Our android's upper back needs a white shell over spine and shoulder drives. Origin: the waist axis at the shell's lower edge; y backward, z up.

- Front shell: meets it at y = 20. Tapping screws, 3.5 × 13, enter the front shell from behind at x = ±88, z = 26 and x = ±101, z = 128.
- Spine: rear face at y = 63, M4 threads at x = ±72, z = 188.
- Shoulders: arm links turn about y = 20, z = 214, and sweep 49 mm diameter.
- Neck: a soft sleeve, 92 mm diameter, centred at y = 25. The two shells must hold it.
- Belly cover: ends just inside the lower edge.
- Body form: 226 mm wide at the bottom and 250 at z = 116. The back lies at y = 82, then 104 at z = 166, and closes to the neck by z = 273.
- The drives inside need air.
- 40 a year, indoors.

Forty body-shaped shells a year are printed in resin, sanded and painted. The wall is 2.5 mm, with all bosses grown on the inside.

The shell hangs on the spine first. Two 11 mm bosses reach in to y = 63 and take M4 screws on 4 mm seats. The front shell is then screwed to it through four more bosses. All heads sit deep in 8 mm bores at the back, so the front stays clean.

About half of each round opening is cut here. The shoulder openings are 54 mm, which leaves 2.5 mm round the turning links. The neck opening is 91.4 mm, 0.3 mm a side smaller than the sleeve, so closing the shells grips it without a clamp ring.

Three slots, 94 × 4 mm, cross the back at z = 126 to 156. Together they open about 1,100 mm² for the drives' air.

The part in CadQuery (millimetres):

```python
"""Chest cover back. x and y count from the waist axis, but z from the floor: the shell's lower edge is at z = 1274."""

import math
from functools import cache
from itertools import accumulate
import cadquery as cq

RIB_Z = 1275
SHOULDER_X, SHOULDER_Y, SHOULDER_Z = 158, 20, 1488
NECK_Y = 25
NECK_R = 46
WALL = 2.5
BOSS_D, BOSS_SEAT, TAPPING = 11, 4, 3.5  # covers are screwed on from behind or below
CLEAR = {2: 2.4, 2.5: 2.9, 3: 3.4, 4: 4.5, 5: 5.5, 6: 6.6, 8: 9}
BOTH = (1, -1)
FAR = 2000


def grid(us, vs):
    return [(u, v) for u in us for v in vs]


def both(v):
    return -v, v


def rods(points, y, d, length):
    """Cylinders that run backwards (+y) from the level y, at points (x, z)."""
    return cq.Workplane("XZ", origin=(0, y, 0)).pushPoints(points).circle(d / 2).extrude(-length)


def flowing(rows):
    """A function from 0..1 to a row, on curves that pass through the rows and never overshoot them."""
    steps = [math.hypot(b[0] - a[0], max(abs(v - u) for u, v in zip(a[1:5], b[1:5]))) for a, b in zip(rows, rows[1:])]
    rates = [[(v - u) / h for u, v in zip(a, b)] for a, b, h in zip(rows, rows[1:], steps)]
    slopes = [rates[0], *([2 * p * q / (p + q) if p * q > 0 else 0 for p, q in zip(a, b)] for a, b in zip(rates, rates[1:])), rates[-1]]
    starts = [0, *accumulate(steps)]

    def row(f):
        k = max([0, *(i for i in range(len(steps)) if starts[i] <= f * starts[-1])])
        h = steps[k]
        t = (f * starts[-1] - starts[k]) / h
        return [(1 + 2 * t) * (1 - t) ** 2 * a + t * (1 - t) ** 2 * h * p + t * t * (3 - 2 * t) * b + t * t * (t - 1) * h * q for a, b, p, q in zip(rows[k], rows[k + 1], slopes[k], slopes[k + 1])]

    return row


def surface(rows, relief, crowd):
    """Points of a body through rows (z, x0, x1, y0, y1, fullness): f runs up it, t round it from the front (0) to the back (1 or -1)."""
    row = cache(flowing(rows))

    def point(f, t, inset=0):
        if inset:
            normal = (point(f, t + 0.004) - point(f, t - 0.004)).cross(point(f + 0.006, t) - point(f - 0.006, t)).normalized()
            return point(f, t) - normal * inset
        z, x0, x1, y0, y1, n = row(f)
        turn = math.pi * t - crowd * math.sin(math.pi * t)
        u, v = math.sin(turn), -math.cos(turn)
        r = (abs(u) ** n + abs(v) ** n) ** (-1 / n)
        p = cq.Vector((x0 + x1 + (x1 - x0) * u * r) / 2, (y0 + y1 + (y1 - y0) * v * r) / 2, z)
        return relief(p, turn)

    return point


def sculpt(rows, inset, relief, levels, around, crowd):
    """The loft through rows, set in by inset along its normals."""
    point, wires = surface(rows, relief, crowd), []
    for k in range(levels):
        f = k / (levels - 1)
        ring = [point(f, j / around, inset) for j in range(-around, around)]
        if k in (0, levels - 1):
            level = sum(p.z for p in ring) / len(ring)
            ring = [cq.Vector(p.x, p.y, level) for p in ring]
        ring += ring[:2]
        back, front = ((ring[j + 1] - ring[j - 1]) * (2 / 3) - (ring[(j + 2) % (2 * around)] - ring[j - 2]) * (1 / 12) for j in (2 * around, around))
        halves = ((ring[: around + 1], (back, front)), (ring[around:-1], (front, back)))
        wires.append(
            cq.Wire.assembleEdges(
                [cq.Edge.makeSpline(points, tangents=ways, parameters=list(range(around + 1)), scale=False) for points, ways in halves]
            )
        )
    return cq.Workplane(obj=cq.Solid.makeLoft(wires))


def centred(*rows):
    """Rows (z, half width, y0, y1, fullness) of a body that is symmetric about x = 0."""
    return tuple((z, -w, w, y0, y1, n) for z, w, y0, y1, n in rows)


CHEST_ROWS = centred(
    (1270, 113, -89, 82, 2.3), (1310, 116, -91, 87, 2.4), (1345, 123, -91, 93, 2.5), (1390, 125, -88, 100, 2.6), (1440, 120, -77, 104, 3.1),
    (1480, 115, -62, 101, 4.2), (1508, 115, -46, 93, 4.4), (1527, 109, -28, 81, 3.4), (1539, 78, -14, 69, 2.5), (1547, 30, 6, 44, 2),
)
BUST = {"x": 63, "z": 1383, "r": 62, "below": 52, "above": 78, "high": 36}


def bust(p, turn):
    """Raises the breasts on the front of the chest."""
    high = (p.z - BUST["z"]) / (BUST["above"] if p.z > BUST["z"] else BUST["below"])
    rises = [1 - ((p.x - s * BUST["x"]) / BUST["r"]) ** 2 - high**2 for s in BOTH]
    soft = sum(rise + math.hypot(rise, 0.2) for rise in rises) / 2
    return p - cq.Vector(0, BUST["high"] * soft * (1.45 - 0.45 * soft) * min(max(3 * math.cos(turn), 0), 1), 0)


def chest_body(inset=0):
    return sculpt(CHEST_ROWS, inset, bust, 44, 26, 0.4)


SPINE_Y = (-18, 58)
SPINE_T = 5
SPINE_TOP = 1497
BODY_SPLIT = SHOULDER_Y
CHEST_BOSSES, CHEST_MOUNTS, SHOULDER_OPENING = grid(both(88), (1300,)) + grid(both(101), (1402,)), grid(both(72), (1462,)), 54
NECK_SQUEEZE = 0.3  # the chest covers draw onto the neck's skin
MOUNT_Y = SPINE_Y[1] + SPINE_T

# the shell, with its bosses left standing in the room inside
room = (
    chest_body(WALL)
    .cut(rods(CHEST_BOSSES, BODY_SPLIT - 200, BOSS_D, 400))
    .cut(rods(CHEST_MOUNTS, MOUNT_Y, BOSS_D, 100))
)
above_edge = cq.Workplane(origin=(0, 0, RIB_Z - 1)).box(2 * FAR, 2 * FAR, FAR, centered=(True, True, False))
cover = chest_body().intersect(above_edge).cut(room)

# openings for the neck and the shoulders
neck = cq.Workplane(origin=(0, NECK_Y, SPINE_TOP)).circle(NECK_R - NECK_SQUEEZE).extrude(100)
shoulders = (
    cq.Workplane("YZ", origin=(-SHOULDER_X, SHOULDER_Y, SHOULDER_Z))
    .circle(SHOULDER_OPENING / 2)
    .extrude(2 * SHOULDER_X)
)
cover = cover.cut(neck).cut(shoulders)

# the back half, with the holes of the screws that join it to the front
behind_split = cq.Workplane(origin=(0, BODY_SPLIT, 0)).box(2 * FAR, FAR, 2 * FAR, centered=(True, False, True))
cover = (
    cover.intersect(behind_split)
    .cut(rods(CHEST_BOSSES, BODY_SPLIT, TAPPING + 0.5, BOSS_SEAT))
    .cut(rods(CHEST_BOSSES, BODY_SPLIT + BOSS_SEAT, BOSS_D - 3, 150))
)

# for the screws that hold the back of a cover on the frame
cover = (
    cover.cut(rods(CHEST_MOUNTS, MOUNT_Y, CLEAR[4], BOSS_SEAT))
    .cut(rods(CHEST_MOUNTS, MOUNT_Y + BOSS_SEAT, BOSS_D - 3, 100))
)

# air for the drives
slots = (
    cq.Workplane("XZ", origin=(0, SPINE_Y[1], 0))
    .pushPoints([(0, z) for z in (1400, 1415, 1430)])
    .slot2D(90 + 4, 4)
    .extrude(-(160 - SPINE_Y[1]))
)
result = cover.cut(slots)
```
